This is the drum of an arm joint: the gears sit inside it, and the next arm link is welded to it. Elbow and wrist use the same one, so 200 a year. Origin on the joint's axis, in its middle plane.

A steel ring gear, 119.92 across and 54 long, sits centred inside. Two opposite keys in line with the link stop it from turning; they are 6 wide and 50 long with round ends, and reach out to a radius of 64. A cap closes each side. Its 119.92 spigot enters as far as the ring, and its 139.6 flange starts 40.8 from the middle, over a gasket squeezed to 0.8. Twelve M4 screws on a 129 circle, the first 15° off the link's line, reach 7.4 into the housing.

The link is aluminium, at least 80 mm square, and starts 85 from the axis. Opposite it, stay within a radius of 74. Peak torque is 520 N m.

The link is welded on, so the housing is weldable 6061-T6, milled from a block. Two hundred a year don't repay casting tools.

The drum is 140 across and 80 long, which puts its faces 40 mm from the middle, as the gasket needs. The bore is 120, with 0.7 mm chamfers to lead in ring and caps. An 80 mm square lug reaches out to 85 mm, so the weld lies 25 mm from the bore. Welding still moves metal, so the bore is finished and the faces are tapped afterwards. Fillets of 11 mm join lug and drum.

Two keyways, 6.04 wide, run right through, so they can be broached. Each key passes 520 / (2 × 0.062) = 4.2 kN. Over 44 mm of straight flank, 4 deep, that is 24 MPa. The wall behind them is still 5.8 mm. The M4 holes are 11 mm deep on both faces.

The part in build123d (millimetres):

```python
"""Joint housing. The drum of a pitch joint, with the lug that its link is welded to."""

import math
from build123d import *

PLAY = 0.04  # by which the keyways are wider than their keys
BORE_LEAD = 0.7


def circle_of(d, count, start=0):
    """Points on a bolt circle."""
    turns = [math.radians(start + 360 * k / count) for k in range(count)]
    return [(d / 2 * math.cos(a), d / 2 * math.sin(a)) for a in turns]


def both(v):
    return (-v, v)


DRUM_D = 140
DRUM_BORE = 120
DRUM_HALF = 40
KEY_W = 6
KEY_H = 6
KEY_FLOOR = DRUM_BORE / 2 - 2
KEYWAY_TO = KEY_FLOOR + KEY_H + 0.2
CAP_SCREWS = circle_of(129, 12, 15)
ARM_TUBE = 80
LUG_END = 85
UP = (Align.CENTER, Align.CENTER, Align.MIN)
CUT = Mode.SUBTRACT


def panel(w, h, r=0, at=Plane.XY, centre=(0, 0)):
    with BuildSketch(at) as sketch:
        with Locations(centre):
            RectangleRounded(w, h, r) if r else Rectangle(w, h)
    return sketch.sketch


def drill(points, d, z0, z1, at=Plane.XY):
    """Holes in the piece that is being built, from z0 to z1 along the plane's normal."""
    with Locations(*(at.location * Pos(x, y, min(z0, z1)) for x, y in points)):
        Cylinder(d / 2, abs(z1 - z0), align=UP, mode=CUT)


CENTRE = [(0, 0)]
offset = 0

with BuildPart() as housing:
    with BuildSketch() as sketch:
        Circle(DRUM_D / 2)
        with Locations((LUG_END / 2, offset)):
            Rectangle(LUG_END, ARM_TUBE)
        fillet(sketch.vertices().filter_by(lambda v: 1 < v.X < LUG_END - 1), 11)
    extrude(amount=DRUM_HALF, both=True)
    drill(CENTRE, DRUM_BORE, *both(DRUM_HALF))
    chamfer(housing.edges(Select.LAST).filter_by(GeomType.CIRCLE), BORE_LEAD)
    extrude(panel(2 * KEYWAY_TO, KEY_W + PLAY), DRUM_HALF, both=True, mode=CUT)
    for side in both(1):
        drill(CAP_SCREWS, 4, side * DRUM_HALF, side * (DRUM_HALF - 11))

result = housing.part
```
